- Closes the motor side of a planetary gearbox, carries the input hub's bearing and seal, and holds the motor's adapter plate.
- Datum: the joint with the gear housing, z = 0, with z toward the motor.
- Gear housing: bore 63, free for 5 mm in front of the joint; eight M4 threads on a 71 mm circle, 15° either side of the horizontal and the vertical.
- Carrier: 52 across, turning, up to z = -1.
- Bearing 25 x 42 x 9, z = 4 to 13. The motor shaft also guides the hub, so the outer ring must be free to settle.
- Seal 28 x 40 x 7, z = 17 to 24.
- Behind the seal, the hub's clamping collar, 40 across, turns from z = 26 on.
- Adapter plate: face at z = 24, bore 50, four M5 screws on a 68 mm circle, 33° from the horizontal and every 90° on.
- Oil goes in from the top. IP65, light.
- 10 N·m motor reaction. 3,000 a year.

Between the bearing seat and the outside stand up to 19 mm of metal, too thick to die cast soundly. So the piece is turned from 6061-T6 bar and then milled.

A 4.5 mm spigot with an O-ring centres it in the gear housing. The spigot's 54 bore leaves the carrier 1 mm all round. The bearing seat is 42.02, a sliding fit. A circlip holds the ring endways, and an O-ring in the seat keeps it from creeping.

At the rear, a 2.5 mm register centres the adapter. The front is 80 round and the rear flange 80 square, with four pockets milled between them to save weight. The M4 heads sink into the rear face, under the adapter. The M5 threads run through the flange's 7 mm into the pockets, so their screws need sealant. So does the whole face under the adapter: it has no O-ring, and water can reach it through the M4 holes.

On top, an M8 x 1 plug closes a hole that a 3 mm duct joins to the gear room.

CAD program (FreeCAD, mm):

```python
"""Input housing."""

import math
import FreeCAD as App
import Part
from FreeCAD import Vector

INPUT_L = 24
SLIDE = 0.02
RING_D = 63
JOINT_PCD = 71
JOINT_ANGLES = (-15, 15)
INPUT_D, INPUT_PLATE_CORNERS = 80, 108
POCKET_SPAN, POCKET_FLOOR, POCKET_FLAT, POCKET_R = (4, 17), 30, 10, 14
FLANGE_EDGE_R, FLANGE_EDGE_START, FLANGE_EDGE_RUN = 1.5, 12, 3  # the square flange's front edge is round between the lands
SPIGOT_D, SPIGOT_L, SPIGOT_BORE = RING_D, 4.5, 54
HUB_BEARING, HUB_BEARING_Z = (25, 42, 9), 4  # 6905
HUB_SEAT_D = HUB_BEARING[1] + SLIDE  # H7: the bearing follows the motor's shaft, and an O-ring keeps it from creeping
CREEP_GROOVE_W = 2
HUB_CREEP_GROOVE = (HUB_BEARING[1] + 2.5, HUB_BEARING_Z + (HUB_BEARING[2] - CREEP_GROOVE_W) / 2, CREEP_GROOVE_W)
HUB_SEAL, HUB_SHOULDER_D = (28, 40, 7), 37  # DIN 3760
REGISTER_D, REGISTER_BORE, REGISTER_L = 50, 45, 2.5
SPIGOT_GROOVE = (SPIGOT_D - 2.3, -3, 2)
HUB_BORE_GROOVE = (44.5, HUB_BEARING_Z - 1.85, 1.85)  # DIN 472
JOINT_SEAT = 18.5
ADAPTER_PCD, ADAPTER_ANGLE = 68, 33  # four M5
FILL_Z, FILL_D, FILL_SEAT, FILL_FLOOR, DUCT_D = 9.5, 11, 37, 25, 3
OIL_PLUG, FILL_THREAD = (8, 1, 8), 9.5  # DIN 906: thread, pitch, length
INPUT_FRONT = [(SPIGOT_D - 1, -SPIGOT_L), (SPIGOT_D - SLIDE, -SPIGOT_L + 0.6), (SPIGOT_D - SLIDE, 0),
               (INPUT_D - 0.6, 0), (INPUT_D, 0.3), (INPUT_D, POCKET_SPAN[1])]
INPUT_REGISTER = [(REGISTER_D - SLIDE, INPUT_L), (REGISTER_D - SLIDE, INPUT_L + REGISTER_L - 0.5), (REGISTER_D - 1, INPUT_L + REGISTER_L)]
INPUT_FRONT_BORE = [(SPIGOT_BORE, -SPIGOT_L), (SPIGOT_BORE, 0), (HUB_SEAT_D + 1, 0), (HUB_SEAT_D, 0.5),
                    (HUB_SEAT_D, HUB_BEARING_Z + HUB_BEARING[2]), (HUB_SHOULDER_D, HUB_BEARING_Z + HUB_BEARING[2])]
INPUT_REAR_BORE = [(HUB_SHOULDER_D, INPUT_L - HUB_SEAL[2]), (HUB_SEAL[1], INPUT_L - HUB_SEAL[2]), (HUB_SEAL[1], INPUT_L - 0.8),
                   (HUB_SEAL[1] + 0.8, INPUT_L), (REGISTER_BORE, INPUT_L), (REGISTER_BORE, INPUT_L + REGISTER_L)]
AXIS_Z = Vector(0, 0, 1)


def slope(degrees):
    return math.tan(math.radians(degrees))


def polar(radius, degrees):
    return radius * math.cos(math.radians(degrees)), radius * math.sin(math.radians(degrees))


def four(pitch_circle, first=45):
    return [polar(pitch_circle / 2, first + 90 * k) for k in range(4)]


def section(outside, bore=None):
    """Half section of a round piece; without a bore it is closed along the axis."""
    bore = bore or [(0, outside[0][1]), (0, outside[-1][1])]
    points = [Vector(d / 2, 0, z) for d, z in [*outside, *bore[::-1]]]
    return Part.Face(Part.makePolygon(points + points[:1]))


def band(inner, outer, z, width):
    """Half section of a plain ring or groove."""
    return section([(outer, z), (outer, z + width)], [(inner, z), (inner, z + width)])


def revolved(half):
    return half.revolve(Vector(0, 0, 0), AXIS_Z, 360)


def octagon(flats, over_corners, z=0):
    a = flats / 2
    b = over_corners / math.sqrt(2) - a
    points = [Vector(x, y, z) for x, y in [(a, -b), (a, b), (b, a), (-b, a), (-a, b), (-a, -b), (-b, -a), (b, -a)]]
    return Part.Face(Part.makePolygon(points + points[:1]))


def drilled(d, depth, point=140):
    """A blind hole from z = 0 downward, with the drill's point."""
    hole = revolved(section([(d, -depth), (d, 0)], [(0, -depth - d / 2 / slope(point / 2)), (0, 0)]))
    return hole.rotated(Vector(0, 0, 0), AXIS_Z, 90)


def facing_front(x, y):
    """A place on the front face z = 0, with its z toward the front and its y the piece's -y."""
    turn = App.Rotation(Vector(1, 0, 0), 180)
    return App.Placement(turn.multVec(Vector(x, y, 0)), turn)


def on_top(y, z):
    """A place on top of a piece: its x is the piece's x, and its y the piece's -z."""
    return App.Placement(Vector(0, y, z), App.Rotation(Vector(1, 0, 0), -90))


JOINT_SCREWS = [at for angle in JOINT_ANGLES for at in four(JOINT_PCD, angle)]


def square_flange():
    """Its front edge is round from land to land, and the round runs out beside each land."""
    front, r, run = POCKET_SPAN[1], FLANGE_EDGE_R, FLANGE_EDGE_RUN
    run_out = Part.makeCylinder(run, r).cut(Part.makeTorus(run + 0.01, r + 0.02, Vector(0, 0, r)))
    flange = octagon(INPUT_D, INPUT_PLATE_CORNERS, front).extrude(Vector(0, 0, INPUT_L - front))
    flange = flange.makeFillet(r, [e for e in flange.Edges if e.CenterOfMass.z < front + 0.01])
    for length, width in ((INPUT_D, 2 * FLANGE_EDGE_START), (2 * FLANGE_EDGE_START, INPUT_D)):
        flange = flange.fuse(Part.makeBox(length, width, r, Vector(-length / 2, -width / 2, front)))
    flange = flange.removeSplitter()
    for k in range(4):
        for y in (FLANGE_EDGE_START, -FLANGE_EDGE_START):
            cutter = run_out.translated(Vector(INPUT_D / 2 + run - r, y, front))
            flange = flange.cut(cutter.rotated(Vector(0, 0, 0), AXIS_Z, 90 * k))
    return flange.removeSplitter()


housing = revolved(section([*INPUT_FRONT, (REGISTER_D - SLIDE, POCKET_SPAN[1]), *INPUT_REGISTER]))
housing = housing.fuse(square_flange()).removeSplitter()

# Four pockets between the round and the square flange
inner, middle, outer = POCKET_FLOOR, POCKET_FLOOR + POCKET_R, POCKET_FLOOR + 2 * POCKET_R
half, z = POCKET_FLAT / 2, POCKET_SPAN[0]
slot = Part.Wire([
    Part.LineSegment(Vector(inner, half, z), Vector(inner, -half, z)).toShape(),
    Part.Arc(Vector(inner, -half, z), Vector(middle, -half - POCKET_R, z), Vector(outer, -half, z)).toShape(),
    Part.LineSegment(Vector(outer, -half, z), Vector(outer, half, z)).toShape(),
    Part.Arc(Vector(outer, half, z), Vector(middle, half + POCKET_R, z), Vector(inner, half, z)).toShape(),
])
pocket = Part.Face(slot).extrude(Vector(0, 0, POCKET_SPAN[1] - POCKET_SPAN[0]))
for k in range(4):
    housing = housing.cut(pocket.rotated(Vector(0, 0, 0), AXIS_Z, 45 + 90 * k))
housing = housing.removeSplitter()

housing = housing.cut(revolved(section(INPUT_FRONT_BORE + INPUT_REAR_BORE)))
housing = housing.cut(revolved(band(SPIGOT_GROOVE[0], INPUT_D, *SPIGOT_GROOVE[1:])))
for groove in (HUB_BORE_GROOVE, HUB_CREEP_GROOVE):
    housing = housing.cut(revolved(band(HUB_SHOULDER_D, *groove)))

for x, y in JOINT_SCREWS:
    housing = housing.cut(Part.makeCylinder(4.5 / 2, INPUT_L, Vector(x, y, 0)))
    housing = housing.cut(Part.makeCylinder(8 / 2, INPUT_L - JOINT_SEAT, Vector(x, y, JOINT_SEAT)))
for x, y in four(ADAPTER_PCD, ADAPTER_ANGLE):
    housing = housing.cut(Part.makeCylinder(5 / 2, INPUT_L - POCKET_SPAN[1], Vector(x, y, POCKET_SPAN[1])))

# Oil filler on top, and its duct to the gear room
filler = on_top(FILL_SEAT, FILL_Z).toMatrix()
for cutter in (Part.makeCylinder(FILL_D / 2, FILL_D),
               Part.makeCylinder(OIL_PLUG[0] / 2, FILL_THREAD, Vector(0, 0, -FILL_THREAD)),
               drilled(OIL_PLUG[0] - OIL_PLUG[1], FILL_SEAT - FILL_FLOOR)):
    housing = housing.cut(cutter.transformed(filler))
housing = housing.cut(drilled(DUCT_D, FILL_Z).transformed(facing_front(0, -FILL_FLOOR).toMatrix()))

result = housing.removeSplitter()
Part.show(result)
```
